Behind a printed foil 0.125 mm thick, an instrument's control panel needs a clear window that carries the foil and covers display and lamps. It lies in a recess of 93 x 163 mm whose floor, measured from the middle, is open over 41 x 75 mm at (0, 37) for a display 3.3 mm below the window, and open for lamps and controls; switch buttons 3.5 mm across come up to the foil at (-31, -67), (-31, -35), (31, -35) and (26, -67) and travel 0.25 mm, and a knob's 11 mm hub turns at (0, -35). Where the foil has openings the window is wiped daily with 70% ethanol, by a thumb pressing with perhaps 10 N, and 300 a year are wanted.

Ethanol decides the material: acrylic tends to craze in it, above all at laser-cut edges, while PET stays clear. The pane is cut by laser from flat sheet, with no tool to pay for.

It measures 92 x 162 mm, which leaves 0.5 mm all round in the recess. At 1 mm thick it gives way over the display by about 0.0072 x 10 x 41² / 272 = 0.4 mm under a thumb, well short of the 3.3 mm to the display.

Each key has a hole 16 mm across, far wider than its button, because the foil has to flex there. The film then spans 6.25 mm beside the button. With a hole of 6.4 mm it would span 1.45 mm and stretch (6.25 / 1.45)² = 19 times as much.

The hub's hole is 12 mm and clears it by 0.5 mm all round. At least 6 mm of pane remains between any hole and the outer edge, for bonding above and below.

The model, in build123d:

```python
"""Panel pane. The window of display and lamps. The foil closes its holes at the keys."""

from build123d import *

PANEL_W = 92
PANEL_H = 162
PANE_T = 1
KEY_HOLE = 16
HUB_D = 11
KNOB_AT = (0, -35)
KEYS = [(-31, -67), (-31, KNOB_AT[1]), (31, KNOB_AT[1]), (26, -67)]  # power, left, right and start: flat keys, printed on the foil
CUT = Mode.SUBTRACT

with BuildPart() as pane:
    with BuildSketch():
        RectangleRounded(PANEL_W, PANEL_H, 1)
        with Locations(*KEYS):
            Circle(KEY_HOLE / 2, mode=CUT)
        with Locations(KNOB_AT):
            Circle(HUB_D / 2 + 0.5, mode=CUT)
    extrude(amount=-PANE_T)

result = pane.part
```
